- Job: the floor of an indoor wall cabinet, through which 20 load cables leave.
- Datum: cabinet centreline (x), its back (z, forward), its underside (y, up); mm.
- Skin: 517 wide inside, 130 deep, with front borders that turn back 17 at x = ±235. Permanent joint.
- Front: a border 25 high at z = 130 behind the door. A breaker cover seats at z = 113 on two tapping screws (5 mm holes) at x = ±130, y = 38. Keep below y = 50, for a chassis that passes.
- Gland plate, 506 × 116, lies flat underneath. Its cable holes reach from x = -215 to 215 and z = 39 to 97. Ten M4 screws hold it: x = -214, 0, 214 at z = 15 and 115; x = ±245 at z = 47 and 83.
- Door's earth lead: an M5 stud on the front border at x = -200, y = 12.5.
- Yearly need: 1,500.

All 20 cables pass a separate plate, so this floor needs one large opening and a flat seat round it. The window is 466 × 76. It clears the outermost cable holes by 6 at the front and leaves 9.3 of metal beside the nearest screw holes.

The sheet is 1.5 mm mild steel, too thin for a good M4 thread, so the ten holes are 5.4 for clinch nuts. A 5 mm hole in the front border takes a clinch stud for the earth lead. Everything is a plain cut outline, which suits the laser and needs no tool.

Three folds make the border, its 17 step back and the cover ledge, which ends at y = 45. The wall is notched for the skin's returns with 0.25 to spare. The end is welded in and powder coated, with threads and earth point masked.

The part in CadQuery (millimetres):

```python
"""Bottom end."""

import cadquery as cq

T = 1.5
SEAM = 0.25
BOX_W = 520
BOX_D = 130
RIM, JAMB_RETURN = 25, 17
JAMB_X = BOX_W / 2 - RIM
LEDGE_H, LEDGE_Z = 45, 113
COVER_HOLE, COVER_PITCH, COVER_Y = 5, 260, 38  # for the tapping screws of the breaker cover
WINDOW = (466, 76)
GLAND_SCREWS = [(x, z) for x in (-214, 0, 214) for z in (-50, 50)]
GLAND_SCREWS += [(x, z) for x in (-245, 245) for z in (-18, 18)]
CLINCH_NUT_HOLE = 5.4
RIM_STUD = (-200, RIM / 2)  # earths the door from the bottom rim, outside the breaker cover's way
CLINCH_STUD = 5

# section of the folded strip, (y, z)
OUTER_BENDS = [(0, BOX_D), (RIM, BOX_D), (RIM - T, LEDGE_Z - T)]
INNER_BENDS = [(T, BOX_D - T), (RIM - T, BOX_D - T), (RIM, LEDGE_Z)]
END_SECTION = [
    (0, T),
    (0, BOX_D),
    (RIM, BOX_D),
    (RIM, LEDGE_Z),
    (LEDGE_H, LEDGE_Z),
    (LEDGE_H, LEDGE_Z - T),
    (RIM - T, LEDGE_Z - T),
    (RIM - T, BOX_D - T),
    (T, BOX_D - T),
    (T, T),
]


def folded(width):
    """A strip with rounded bends."""
    strip = cq.Workplane("YZ", origin=(-width / 2, 0, 0)).polyline(END_SECTION).close().extrude(width)
    for bends, radius in ((OUTER_BENDS, 2 * T), (INNER_BENDS, T)):
        for y, z in bends:
            strip = strip.edges(cq.selectors.NearestToPointSelector((0, y, z))).fillet(radius)
    return strip


def end_plate():
    plate = (
        cq.Workplane("XZ", origin=(0, 0, (BOX_D - SEAM) / 2))
        .rect(BOX_W - 2 * T - 2 * SEAM, BOX_D - 2 * T - SEAM)
        .extrude(-T)
    )
    # room for the jambs' returns
    notch = (
        cq.Workplane("XZ", origin=(0, 0, BOX_D))
        .rect(2 * (JAMB_X + T + SEAM), 2 * (JAMB_RETURN + SEAM))
        .extrude(-T)
    )
    return plate.cut(notch).edges("|Y").edges("<Z or >Z").fillet(T)


def gland_opening():
    middle = (0, 0, BOX_D / 2)
    window = cq.Workplane("XZ", origin=middle).rect(*WINDOW).extrude(-T).edges("|Y").fillet(1)
    screws = (
        cq.Workplane("XZ", origin=middle)
        .pushPoints(GLAND_SCREWS)
        .circle(CLINCH_NUT_HOLE / 2)
        .extrude(-T)
    )
    return window.union(screws)


def box_end():
    return (
        end_plate()
        .union(folded(2 * (JAMB_X - SEAM)))
        .copyWorkplane(cq.Workplane("XY", origin=(0, COVER_Y, LEDGE_Z)))
        .rarray(COVER_PITCH, 1, 2, 1)
        .hole(COVER_HOLE)
    )


result = (
    box_end()
    .cut(gland_opening())
    .copyWorkplane(cq.Workplane("XY", origin=(0, 0, BOX_D)))
    .pushPoints([RIM_STUD])
    .hole(CLINCH_STUD, T)
)
```
